Design the plate that holds a servo motor beside a slide's body, with its shaft parallel to the ball screw.
- Datum: the screw's axis in the outer face of the drive block; x to the right, y up, z away from the body.
- Drive block: 54 x 55 mm, M4 threads at (±15.5, ±20.5). A bearing retainer, a 36 mm disc true to the screw, stands 4.3 mm out of it.
- Motor: on the body's side of the plate, axis at x = -52.5, and must shift 1.5 mm each way to tension a belt. Pilot 30 mm, four M3 on a 45 mm circle. The screws end in a sliding nut plate on the other face, held by M3 screws at y = ±19 on the motor's axis.
- Belt cover: 105 x 52 mm, centred at x = -26.5, M3 screws 48.5 and 22 mm from its centre.
- Motor cable: an M4 anchor in the top edge at x = -29.
- Belt pull 45 N at rest, 66 N at peak; motor 0.5 kg.
- 1,200 needed yearly.

This is a flat plate full of accurate holes, so I mill it from 6061-T6, 107 x 55 x 8 mm.

Its large bore is 36 mm and fits over the bearing retainer. That centres the plate on the screw, and four M4 screws only have to clamp it. Their counterbores are 4.3 mm deep, which sinks the heads below the face.

For belt tension the motor's pilot sits in an oblong window, 30.1 mm high and 3 mm longer than that. The four M3 screws pass through slots with the same 3 mm of travel. So the motor can move only along the line between the shafts. Threads for the nut plate and the belt cover go right through the 8 mm. The cable anchor's M4 hole enters the top edge between bore and window.

CAD program (build123d, mm):

```python
"""Motor plate. Its origin lies on the screw's axis, in the face that meets drive block and motor."""

from math import sqrt
from build123d import *

BASE_W = 54
AXIS_Z = 28
LEAD_IN = 0.4
RETAINER_D = 36
BLOCK_H = 55
PLATE_W, PLATE_T, PLATE_CHAMFER = 107, 8, 2
PLATE_HOLE_X = -29
PLATE_SCREWS = [(sx * 15.5, AXIS_Z + sz * 20.5) for sx in (-1, 1) for sz in (-1, 1)]
COVER_SCREW_X, COVER_SCREW_Z = 48.5, 22
BELT_PITCH = 3
BELT_TEETH = 65
TEETH = 30
MOTOR_PILOT = 30
MOTOR_PCD = 45
TENSION = 1.5  # the motor's travel each way
CARRIER_SCREW_Z = 19
PLATE_X = (BASE_W - PLATE_W) / 2
MOTOR_X = -(BELT_TEETH - TEETH) * BELT_PITCH / 2
COVER_SCREWS = [(sx * COVER_SCREW_X, sz * COVER_SCREW_Z) for sx in (-1, 1) for sz in (-1, 1)]
MOTOR_HOLES = [(sx * MOTOR_PCD / sqrt(8), sz * MOTOR_PCD / sqrt(8)) for sx in (-1, 1) for sz in (-1, 1)]
PITCH = {2: 0.4, 2.5: 0.45, 3: 0.5, 4: 0.7, 5: 0.8}
TAP_DRILL = {2: 1.6, 2.5: 2.05, 3: 2.5, 4: 3.3, 5: 4.2}
CLEAR = {2: 2.2, 2.5: 2.9, 3: 3.4, 4: 4.5}
UP = (0, 0, 1)
DOWN = (0, 0, -1)
FAR = (0, 1, 0)
UNDER = (Align.CENTER, Align.CENTER, Align.MAX)


def facing(spot, way):
    return Location(Plane(spot, z_dir=way))


def both_sides(half):
    """A whole outline from its right half."""
    return [*half, *[(-x, z) for x, z in reversed(half) if x]]


def holes(spots, face, d, depth, mouth=0):
    """Holes into a face that looks that way, with a 90 degree countersink of diameter mouth."""
    with Locations(*[facing(spot, face) for spot in spots]):
        Cylinder(d / 2, depth, align=UNDER, mode=Mode.SUBTRACT)
        if mouth:
            Cone(d / 2, mouth / 2, (mouth - d) / 2, align=UNDER, mode=Mode.SUBTRACT)


def drilled_for(m, depth):
    """How deep the tap drill goes under a blind thread."""
    return depth + 2 * PITCH[m]


def tapped(spots, face, m, depth):
    holes(spots, face, m, depth)
    holes(spots, face, TAP_DRILL[m], drilled_for(m, depth))


PLATE_OUTLINE = [(PLATE_X + x, z) for x, z in both_sides([
    (PLATE_W / 2 - PLATE_CHAMFER, -BLOCK_H / 2), (PLATE_W / 2, PLATE_CHAMFER - BLOCK_H / 2),
    (PLATE_W / 2, BLOCK_H / 2 - PLATE_CHAMFER), (PLATE_W / 2 - PLATE_CHAMFER, BLOCK_H / 2)])]
PLATE_COUNTERBORE, PLATE_HOLE_TAP = 4.3, 8

with BuildPart() as plate:
    with BuildSketch():
        Polygon(*PLATE_OUTLINE, align=None)
        with Locations((MOTOR_X, 0)):
            SlotCenterToCenter(2 * TENSION, MOTOR_PILOT + 0.1, mode=Mode.SUBTRACT)
            with Locations(*MOTOR_HOLES):
                SlotCenterToCenter(2 * TENSION, CLEAR[3], mode=Mode.SUBTRACT)
    extrude(amount=PLATE_T)
    holes([(0, 0, 0)], DOWN, RETAINER_D, PLATE_T, RETAINER_D + 2 * LEAD_IN)
    holes([(x, z - AXIS_Z, PLATE_T) for x, z in PLATE_SCREWS], UP, CLEAR[4], PLATE_T)
    holes([(x, z - AXIS_Z, PLATE_T) for x, z in PLATE_SCREWS], UP, 7.5, PLATE_COUNTERBORE)
    holes([(PLATE_X + x, z, PLATE_T) for x, z in COVER_SCREWS] + [(MOTOR_X, k * CARRIER_SCREW_Z, PLATE_T) for k in (-1, 1)], UP, 3, PLATE_T)
    tapped([(PLATE_HOLE_X, BLOCK_H / 2, PLATE_T / 2)], FAR, 4, PLATE_HOLE_TAP)  # for the motor cable's anchor

result = plate.part
```
